Behind the tank of a floor scrubber, drain hoses and a vacuum motor share a bay with open electronics, and a wall must keep splashes on the left side. It stands on a flat steel floor plate; measure from that plate's front edge and top face. The hoses' holder comes within 1 mm of the wall's left face. On the right a mounting panel begins 8 mm from that face, over the first 52 mm of length.

The rear door leans forward, so the wall may reach back 258 mm up to 30 mm high, then 246 mm at 44 high, falling to 165 mm at 424 high; that clears the latch inside the door. A cable crosses over the top at 440 mm. Nothing loads the wall but splashes and shaking. We need 300 a year.

The wall has to be thin, because the hoses' holder and the panel leave only 9 mm between them at the front. I take 2 mm S235, cut by laser, welded along its foot to the floor plate and powder coated against the wet.

It stands 424 mm high, which leaves 16 mm under the crossing cable. Its rear edge follows the door's lean. That edge is free and would shake, so it carries a fold to the right, away from the hoses, and the wall is 10 mm wide there. The panel ends long before that, so the fold is clear of it.

The fold starts 44 mm above the floor. Below it the sheet stays flat and runs back to 255 mm, to close the bay's foot as far as the room allows.

CAD program (OpenSCAD, mm):

```openscad
// Partition. x runs rearward, y to the right, z up: the floor plate's front edge lies at x = 660, its top face at z = 581, and the wall's left face at y = 0.

$fn = 96;
eps = 0.01;

STEP_X = 660;
BOX_TOP = 581;
PARTITION_Y = 0;
SKIN_T = 2;

foot = [900, 625];
head = [818, 1005];

function unit(v) = v / norm(v);

function arc(r, from, to, centre = [0, 0]) =
    let (n = ceil($fn * abs(to - from) / 360))
    [for (i = [0 : n]) let (w = from + (to - from) * i / n) centre + r * [cos(w), sin(w)]];

// The arc that rounds the corner p between its neighbours, counterclockwise.
function rounded(before, p, after, r) =
    let (
        u = unit(before - p),
        v = unit(after - p),
        half = acos(u * v) / 2,
        centre = p + unit(u + v) * r / sin(half),
        start = p + u * r / tan(half) - centre,
        from = atan2(start.y, start.x)
    )
    arc(r, from, from + 180 - 2 * half, centre);

function xy(c) = [c[0], c[1]];

// An outline of straight sides, counterclockwise; a third number rounds that corner.
module figure(corners) {
    n = len(corners);
    polygon([
        for (i = [0 : n - 1])
            let (c = corners[i])
            each len(c) > 2
                ? rounded(xy(corners[(i + n - 1) % n]), xy(c), xy(corners[(i + 1) % n]), c[2])
                : [c]
    ]);
}

// Folds a leg down by 90 degrees from the edge a to b of the sheet (the sheet lies left of the edge).
module flange(a, b, leg, t, r) {
    edge = a - b;
    length = norm(edge);
    corner = min(leg / 2, 4);

    translate([b.x, b.y, -r])
        rotate(atan2(edge.y, edge.x))
            intersection() {
                // bend and leg in section
                translate([-eps, 0, 0])
                    rotate([90, 0, 90])
                        linear_extrude(length + 2 * eps)
                            polygon(concat(
                                [[-eps, r]],
                                arc(r, 90, 0),
                                [[r, -leg - eps], [r + t, -leg - eps]],
                                arc(r + t, 0, 90),
                                [[-eps, r + t]]
                            ));
                // outline with the leg's round free corners
                translate([0, -1, 0])
                    rotate([-90, 0, 0])
                        linear_extrude(r + t + 2)
                            figure([
                                [0, -r - t - 1],
                                [length, -r - t - 1],
                                [length, leg, corner],
                                [0, leg, corner]
                            ]);
            }
}

// keeps the drain hoses and the vacuum motor from the electrics
translate([0, PARTITION_Y + SKIN_T, 0])
    rotate([90, 0, 0])
        union() {
            linear_extrude(SKIN_T)
                figure([
                    [STEP_X, BOX_TOP],
                    [915, BOX_TOP],
                    [915, 603, 4],
                    [foot.x + 3, foot.y - 12],
                    foot,
                    head,
                    [STEP_X, head.y, 4]
                ]);
            flange(foot, head, 6, SKIN_T, SKIN_T);
        }
```
